Inside the cab of a 1:10 submersible, seen through its windows, stands the entrance hatch. Your part is the coaming that carries the hatch's clear dome.

The dome is 44 across, 1 mm thick and 21 high, with an open flat rim and a 1.5 mm vent in its top. The deck below is flat, and a 3 mm air hole in it lies on the hatch's centre; it has to stay open, because the dome floods and drains through it. The cab is 60 wide inside, and there are 59 mm from deck to roof. Both neighbours will be bonded to your part. It carries only the dome, in fresh water and sunlight. Five a year.

The coaming has to hold the dome centred and leave the deck's air hole free, so it is a plain ring with a step. Outside it is 52, which leaves 4 mm to each cab wall. It stands 10 high, so with the dome it reaches about 29 mm, half the cab's height.

The seat is 44.4 across and 2 deep: 0.2 mm of room all round for cement, with an edge that hides the joint. Below it the bore narrows to 39.4. That leaves a 2.5 mm ledge, and the dome's whole 1 mm rim rests on it. Air from the deck passes up through the bore and out at the dome's vent.

The upper outer edge has a 1 mm chamfer, as a real coaming would.

ASA bears sunlight and water. The ring prints flat on its base, without supports.

CAD program (build123d, mm):

```python
"""Hatch ring."""

from build123d import *

HATCH_R = 22
HATCH_RING = (52, 10)
HATCH_SEAT = 2


def half_section(points):
    """The sketch of a turned piece from its (diameter, z) corners."""
    with BuildSketch(Plane.XZ) as section:
        with BuildLine():
            Polyline(*[(d / 2, z) for d, z in points], close=True)
        make_face()
    return section.sketch


d, h = HATCH_RING
seat = 2 * HATCH_R + 0.4
with BuildPart() as ring:
    revolve(half_section([(seat - 5, 0), (d, 0), (d, h - 1), (d - 2, h), (seat, h), (seat, h - HATCH_SEAT), (seat - 5, h - HATCH_SEAT)]))

result = ring.part
```
